This is the body of an electric screw cylinder in a motion simulator: it joins two 75 mm square end pieces, each with a 63.75 mm spigot 4 mm high and four M8 screws on a 56.5 mm square, and guides a 61 mm piston that must not turn under 15 N m. Between the end faces it houses the two spigots, two 20 mm buffers, a 64 mm piston with its nut and 550 mm of stroke; two opposite guide shoes, 10 mm wide, reach 34.3 mm from the axis, and pulls of up to 4.2 kN pass through the lower screws. Two position sensors with a 6.2 mm head and a 4.4 mm neck, 4.2 mm deep, must be adjustable along the outside, an M8 breather sits 45 mm from the lower end, in the middle of a face with no shoe behind it, so that the nut's grease nipple can be reached through its hole when the simulator is parked, and 120 are needed a year.

Everything except the ends and the breather's thread is constant along the length, so the barrel is an extruded 6063-T6 profile. The stack of spigots, buffers, piston and stroke adds up to 662 mm.

The section is 75 mm square with a 63 mm bore. Two grooves, 10.3 mm wide and reaching 34.5 mm from the axis, take the shoes. The 15 N m becomes 15 / 0.066 = 230 N on each shoe. The wall behind a groove is 3 mm.

Four T-slots on two faces hold the sensors at any height. Four 6.8 mm channels run the whole length and become M8 threads, 26 mm deep, at both ends, so no deep drilling is needed. At 4.2 kN each screw takes about 1.1 kN.

An extruded bore is not accurate enough to centre the end pieces. Both ends are milled square in one set-up and get bored seats of 63.8 mm, 6 mm deep. The breather's thread goes through a plain 6 mm wall, away from grooves and slots.

The part in build123d (millimetres):

```python
"""Barrel."""

import math
from collections import namedtuple
from build123d import *

PITCH = {3: 0.5, 4: 0.7, 5: 0.8, 6: 1, 8: 1.25, 10: 1.5, 16: 2, 32: 2}
CORE = {3: 2.5, 4: 3.3, 5: 4.2, 6: 5, 8: 6.8, 10: 8.5, 16: 14, 32: 30}
BASE_CIRCLE_R, BASE_HALF_ANGLE = 790, 6
TOP_CIRCLE_R, TOP_HALF_ANGLE = 480, 7.5
REAR_JOINT_X = 680  # the rear pair stands behind the seat, outside the circle, so that all six legs share the driver
CORNERS = (60, 180, 300)
STROKE = 550
BASE_TUBE = (80, 40, 5, 8)  # wide, high, wall, corner radius
BASE_Z = 16
BASE_PLATE_T = 12
FORK_DROP = 44
FORK_BASE_T = 12
FORK_RECESS = 1.9
BARREL_W, BARREL_R, BORE_D, TIE_PITCH = 75, 8, 63, 56.5
GROOVE_W, GROOVE_R, SLOT_Y, SLOT_MOUTH, SLOT_W, SLOT_LIP, SLOT_DEPTH = 10.3, 34.5, 14, 4.6, 6.4, 1.4, 4.4
SPIGOT_H = 4
SPIGOT_SEAT = (63.8, 6)
HOUSING_H = 48
BLOCK_H = 26
BUFFER_T = 20
NUT_FLANGE = (58, 10)
PISTON_L = 54
ROD_L = 627
COLLAR_L = 10
SHOULDER_L = 6
SWIVEL_W = 15.9
DECK_Z, DECK_T = 950, 4
TOP_PLATE_T = 15
UP = (Align.CENTER, Align.CENTER, Align.MIN)
X = Vector(1, 0, 0)
Z = Vector(0, 0, 1)
CUT = Mode.SUBTRACT
Bore = namedtuple("Bore", "at along d depth tap reamed blind", defaults=(0, False, False))


def polar(r, angle, z=0):
    return Vector(r * math.cos(math.radians(angle)), r * math.sin(math.radians(angle)), z)


def square(a, b=None):
    """The four corners of a pattern a by b about the origin."""
    return [(i * a / 2, j * (b or a) / 2) for i, j in ((-1, -1), (1, -1), (1, 1), (-1, 1))]


def half_section(points):
    """A face through (radius, z) points, to be revolved about z."""
    return Face(Wire.make_polygon([(r, 0, z) for r, z in points]))


def disc(d, z0, z1, at=(0, 0), mode=Mode.ADD):
    with Locations((*at, z0)):
        Cylinder(d / 2, z1 - z0, align=UP, mode=mode)


def tapped(at, along, m, depth, blind=False):
    """A metric thread of that depth; a blind one is drilled three pitches deeper."""
    return Bore(Vector(at), Vector(along), CORE[m], depth + 3 * PITCH[m] * blind, depth and (m, depth), blind=blind)


def drill(holes):
    """Cuts holes from the part in hand: threads at their major diameter, blind holes with the drill's point."""
    cutters = []
    for hole in holes:
        r, (m, thread) = hole.d / 2, hole.tap or (hole.d, hole.depth)
        outline = [(0, -2), (m / 2, -2), (m / 2, thread), *([(r, thread), (r, hole.depth)] if thread < hole.depth else []), (0, hole.depth + 0.6 * r * hole.blind)]
        cutters.append(Solid.revolve(half_section(outline), 360, Axis.Z).moved(Plane(hole.at, z_dir=hole.along).location))
    if cutters:
        add(cutters, mode=CUT)


FORK_H = FORK_DROP + FORK_BASE_T
BASE_TOP = BASE_Z + BASE_TUBE[1]
FRAME_TOP = DECK_Z - DECK_T
LOW_JOINT_Z, TOP_JOINT_Z = BASE_TOP + BASE_PLATE_T + FORK_H, FRAME_TOP - TOP_PLATE_T - FORK_H
LEG_SPAN = (polar(BASE_CIRCLE_R, BASE_HALF_ANGLE) - polar(TOP_CIRCLE_R, 60 - TOP_HALF_ANGLE)).length


def leg_ends(corner, side):
    """The lower and the upper joint; all six legs have the same length."""
    low, top = polar(BASE_CIRCLE_R, corner + side * BASE_HALF_ANGLE, LOW_JOINT_Z), polar(TOP_CIRCLE_R, corner + side * (60 - TOP_HALF_ANGLE), TOP_JOINT_Z)
    if top.X > 0:
        top = Vector(REAR_JOINT_X, low.Y + side * math.sqrt(LEG_SPAN ** 2 - (REAR_JOINT_X - low.X) ** 2), TOP_JOINT_Z)
    return low, top


LEGS = [leg_ends(corner, side) for corner in CORNERS for side in (-1, 1)]
LEG_L = (LEGS[0][1] - LEGS[0][0]).length
TIES = square(TIE_PITCH)
BARREL_L = 2 * (SPIGOT_H + BUFFER_T) + NUT_FLANGE[1] + PISTON_L + STROKE
HOUSING_Z = FORK_H
BLOCK_Z = HOUSING_Z + HOUSING_H
BARREL_Z = BLOCK_Z + BLOCK_H
SWIVEL_Z = LEG_L - FORK_H + FORK_RECESS - SWIVEL_W
ROD_TOP_Z = SWIVEL_Z - SHOULDER_L - COLLAR_L
PISTON_Z = ROD_TOP_Z - ROD_L - PISTON_L
PORT_Z = PISTON_Z - NUT_FLANGE[1] / 2 - BARREL_Z  # parked, the ball nut's grease nipple lies behind the breather plug
BARREL_HOLES = [tapped((*p, z), way, 8, 26) for p in TIES for z, way in ((0, Z), (BARREL_L, -Z))] + [tapped((-BARREL_W / 2, 0, PORT_Z), X, 8, (BARREL_W - BORE_D) / 2 + 1)]


def barrel_section():
    """Two grooves in the bore guide the piston's shoes, which are dressed to fit them; the T-slots outside take the limit sensors."""
    with BuildSketch() as section:
        RectangleRounded(BARREL_W, BARREL_W, BARREL_R)
        Circle(BORE_D / 2, mode=CUT)
        RectangleRounded(GROOVE_W, 2 * GROOVE_R, 0.4, mode=CUT)
        with Locations(TIES):
            Circle(CORE[8] / 2, mode=CUT)
        with Locations(square(BARREL_W, 2 * SLOT_Y)):
            Rectangle(2 * SLOT_DEPTH, SLOT_MOUTH, mode=CUT)
        with Locations(square(BARREL_W - SLOT_DEPTH - SLOT_LIP, 2 * SLOT_Y)):
            RectangleRounded(SLOT_DEPTH - SLOT_LIP, SLOT_W, 0.5, mode=CUT)
    return section.sketch


with BuildPart() as part:
    extrude(barrel_section(), BARREL_L)
    for z in (0, BARREL_L - SPIGOT_SEAT[1]):
        disc(SPIGOT_SEAT[0], z, z + SPIGOT_SEAT[1], mode=CUT)
    drill(BARREL_HOLES)

result = part.part
```
